A plate reader's lamp and detector each look into a filter bay through a round opening. This sliding part leaves the opening free while a filter cartridge is in place. When the cartridge is released, it pushes it outwards and covers the opening.

- Depths are from the bay's mouth, where the cartridge's front plate holds the part back.
- Opening: 16 mm, centred at depth 24.
- Slide: a recess 3.2 mm deep under a flat lid, 22.5 mm wide, widening to 30.5 mm between depths 39 and 76. Its corners have 2.1 mm radii. Travel towards the mouth: 19 mm, ending on the step at depth 39.
- Spring: 3 mm outside, 48 mm free, 0.12 N/mm, bearing on the recess's end at depth 76. It must be 22 mm long with the cartridge in.
- Cartridge friction: about 0.6 N.
- 800 a year; the lamp side gets warm.

The part must be open in one position, closed 19 mm further on, and push all the way. It is a flat T, 72 mm long, with a 16 mm hole at depth 24.

After 19 mm the hole has moved to depth 5, and solid plate covers the opening with 3 mm to spare all round. The two 16 mm holes still overlap for the first 16 mm, so the light is cut off only near the end of travel.

The neck is 22 mm wide and the tail 30 mm. The tail's shoulders start at depth 58 and stop on the guide's step; their 2.2 mm radii clear its corners.

A 3.4 mm slot from the rear holds the spring, which is why the plate is 3 mm thick, like the spring. The slot ends at depth 54, so the spring is 22 mm long when open. Kept straight, it pushes with 26 x 0.12 = 3.1 N at first and 7 x 0.12 = 0.8 N at the end, just above friction.

The slot alone does not keep it straight. It guides only 18 mm of it, and at the end of travel 23 mm stand free behind the tail, in a recess 30.5 mm wide. Uncompressed, that stretch is 27 mm, ten times the coil's mean diameter; even with both ends held square it bows at about 12% compression, and it is still compressed by 7 / 48 = 15%. A bowed spring rubs and loses thrust, so with the slot alone the part can't be relied on to push all the way. The slide's designer is therefore asked for a 2 mm steel pin, pressed into the recess's end at depth 76 and standing 21 mm out inside the spring; the part depends on it. The pin ends at depth 55, 1 mm short of the slot's end when open, and a spring of 0.3 mm wire is 2.4 mm inside. At the end of travel the tail reaches back to depth 53, so only 2 mm of spring stand free between slot and pin. The slot is cut right through the plate, so the part drops over spring and pin.

Steel is opaque and takes the lamp's warmth. The flat outline is laser-cut and black zinc plated.

The part in CadQuery (millimetres):

```python
"""Shutter."""

import cadquery as cq

FILTER = 18
FILTER_R = 16
BAY_OPEN = 32
AXLE_Y = 40
SHUTTER_T = 3
SHUTTER_HALF = (11, 15)
SHUTTER_NECK = 58
SHUTTER_TAIL = 72
SHUTTER_SEAT = 54
BEAM_Y = AXLE_Y - FILTER_R
SHUTTER_X = BAY_OPEN - 0.1 - SHUTTER_T / 2

neck, tail = SHUTTER_HALF
side = cq.Workplane("YZ", origin=(SHUTTER_X - SHUTTER_T / 2, 0, 0))


def panel(y0, y1, half, r=0):
    """An upright plate from y0 to y1, reaching half to each side in z."""
    plate = side.center((y0 + y1) / 2, 0).rect(y1 - y0, 2 * half).extrude(SHUTTER_T)
    return plate.edges("|X").fillet(r) if r else plate


shutter = (
    panel(0, SHUTTER_TAIL, neck, r=1)
    .union(panel(SHUTTER_NECK, SHUTTER_TAIL, tail, r=2.2))
    .cut(panel(SHUTTER_SEAT, SHUTTER_TAIL, 1.7))  # for the spring and the slide's pin inside it
    .cut(side.center(BEAM_Y, 0).circle((FILTER - 2) / 2).extrude(SHUTTER_T))
)

result = shutter
```
